A sample vial for deep freezing needs a screw closure that carries a soft sealing ring and plugs into the tube's mouth. We need ten million a year. All heights are from the tube's rim.

- Tube thread: 11.1 mm root, 10.0 mm crest, 2.8 mm pitch, one start, right hand, ending 7.8 mm down. The mouth's lead-in is 11.4 mm wide.
- Ring: 1.7 mm thick, 12.6 mm outside, 9.7 mm bore, with an 11.0 mm rebate 0.4 mm deep in its upper face. Closed, its upper face is 1.4 mm above the rim. It must leave with the cap.
- Nothing lower than 9 mm below the rim, higher than 9.9 mm above it, or wider than 13.0 mm.
- Turned to 80 N mm by gloved fingers, or from above by a bit made to suit.
- Takes a push-in colour insert, also made to suit.
- Carries 95 kPa and 30 N of axial pull, from -196 to +121 °C, touching DMSO.
- Under 1 g.

Weight, the bit and the insert all call for a hollow cap, so it is one PP moulding cored from the top. With the thread counted as solid, it comes to about 0.72 cm³, or 0.65 g.

Two side slides form the thread and the 9.8 mm neck. The 11.1 mm collar and 12.4 mm flange above them are the ring's seat. They are formed in unsplit steel, so no seam crosses the seal. The collar fills the ring's rebate and keeps it from rolling out, and the thread's last turn holds it on the neck.

The plug's end narrows to 9.5 mm and so finds its way past the tube's 10.0 mm crests. Its floor is 0.8 mm thick; at 95 kPa it sees 0.75 × 0.095 × (4.04 / 0.8)² = 1.8 MPa.

Inside, a 9.8 mm recess takes the insert. A 45° funnel leads the bit into an 8.3 mm socket, where six pointed splines turn it into mesh. Twenty outer ribs, along the mould's pull, give grip.

The part in CadQuery (millimetres):

```python
"""Cap; z = 0 is the underside of its flange, 1.4 mm above the tube's rim on the closed vial."""

from math import radians, tan
import cadquery as cq

THREAD_D = 11.1  # one size for both; the tube's is 11.1 / 10.0, the cap's runs 0.25 smaller at crest and root
RING_T = 1.7
HEAD_H = 8.1
HEAD_D = 11.4
HEAD_EDGE_R = 0.3
CAP_DRAFT = 0.7
FLANGE_D = 12.4
FLANGE_TOP_D = 12.2
FLANGE_H = 0.7
RIBS = 10  # in each of two opposite groups
RIB_STEP = 10
RIB_D = 0.8
RIB_OUT = 0.25
RIB_DROP = 0.9  # from the top to the ribs' ends
COLLAR_D = THREAD_D  # collar and flange are the seal's seat, which one unsplit ring of steel forms
COLLAR_H = 0.4
NECK_D = 9.8  # the root of the thread
NECK_R = 0.2  # under the collar
PLUG_L = 9.4
NOSE_D = 9.5  # the plug's end, which finds the mouth
NOSE_H = 0.4
CAP_WALL = 0.8  # the plug's floor
SEAT_D = 10.1  # takes the rim of a colour insert
SEAT_DEPTH = 1.1
RECESS_D = 9.8
SOCKET_D = 8.3  # takes a capping bit
SOCKET_Z = 0.3  # its mouth, under a funnel of 45 degrees
SPLINES = 6
SPLINE_R = 0.5
SPLINE_POINT = 1.0  # turns the bit into mesh
INSIDE_R = 0.3


def taper(height, angle):
    return height * tan(radians(angle))


def rib():
    """One grip rib on +x, which leans with the head and ends in a ball."""
    length = HEAD_H - RIB_DROP - RIB_D / 2 - FLANGE_H / 2
    r = HEAD_D / 2 + taper(HEAD_H - FLANGE_H / 2, CAP_DRAFT) + RIB_OUT - RIB_D / 2
    ball = RIB_D / 2
    return (
        cq.Workplane("XZ")
        .lineTo(ball, 0)
        .lineTo(ball, length)
        .threePointArc((ball * 0.6, length + ball * 0.8), (0, length + ball))
        .close()
        .revolve()
        .rotate((0, 0, 0), (0, 0, 1), 180)
        .rotate((0, 0, 0), (0, 1, 0), -CAP_DRAFT)
        .translate((r, 0, FLANGE_H / 2))
    )


def spline(height):
    """One spline of the socket, standing on the origin."""
    shoulder = height - SPLINE_POINT
    return (
        cq.Workplane("XZ")
        .polyline([(0, 0), (SPLINE_R + taper(shoulder, CAP_DRAFT), 0), (SPLINE_R, shoulder),
                   (SPLINE_R / 5, height), (0, height)])
        .close()
        .revolve()
    )


floor_z = CAP_WALL - PLUG_L
socket_h = SOCKET_Z - floor_z
socket_low_r = SOCKET_D / 2 - taper(socket_h, CAP_DRAFT)
seat_z = HEAD_H - SEAT_DEPTH
one_rib, one_spline = rib(), spline(socket_h)

# Nose, thread, neck, collar, flange and head; the thread's last turn keeps the ring on the neck
outline = (
    cq.Sketch()
    .polygon([(0, -PLUG_L), (NOSE_D / 2, -PLUG_L), (THREAD_D / 2, NOSE_H - PLUG_L), (THREAD_D / 2, -RING_T),
              (NECK_D / 2, -RING_T), (NECK_D / 2, -COLLAR_H), (COLLAR_D / 2, -COLLAR_H), (COLLAR_D / 2, 0),
              (FLANGE_D / 2, 0), (FLANGE_TOP_D / 2, FLANGE_H),
              (HEAD_D / 2 + taper(HEAD_H - FLANGE_H, CAP_DRAFT), FLANGE_H), (HEAD_D / 2, HEAD_H), (0, HEAD_H),
              (0, -PLUG_L)])
    .reset()
    .vertices(cq.selectors.NearestToPointSelector((HEAD_D / 2, HEAD_H, 0)))
    .fillet(HEAD_EDGE_R)
    .reset()
    .vertices(cq.selectors.NearestToPointSelector((NECK_D / 2, -COLLAR_H, 0)))
    .fillet(NECK_R)
    .reset()
)
cap = cq.Workplane("XZ").placeSketch(outline).revolve()

# Grip ribs, in two opposite groups
for side in (0, 180):
    for i in range(RIBS):
        angle = side + RIB_STEP * (i - (RIBS - 1) / 2)
        cap = cap.union(one_rib.rotate((0, 0, 0), (0, 0, 1), angle))

# Seat, recess, funnel and socket
floor = (socket_low_r, floor_z)
funnel_r = RECESS_D / 2 - taper(seat_z - SOCKET_Z, CAP_DRAFT)
funnel = (funnel_r, SOCKET_Z + funnel_r - SOCKET_D / 2)
hollow = (
    cq.Sketch()
    .polygon([(0, floor_z), floor, (SOCKET_D / 2, SOCKET_Z), funnel, (RECESS_D / 2, seat_z),
              (SEAT_D / 2 - taper(SEAT_DEPTH, CAP_DRAFT), seat_z), (SEAT_D / 2, HEAD_H), (0, HEAD_H),
              (0, floor_z)])
)
for corner in (floor, funnel):
    hollow = (
        hollow.reset()
        .vertices(cq.selectors.NearestToPointSelector((*corner, 0)))
        .fillet(INSIDE_R)
        .reset()
    )
cap = cap.cut(cq.Workplane("XZ").placeSketch(hollow).revolve())

# Splines of the socket, pointed at the top
for i in range(SPLINES):
    cap = cap.union(
        one_spline.translate((SOCKET_D / 2, 0, floor_z)).rotate((0, 0, 0), (0, 0, 1), 360 / SPLINES * i)
    )

result = cap
```
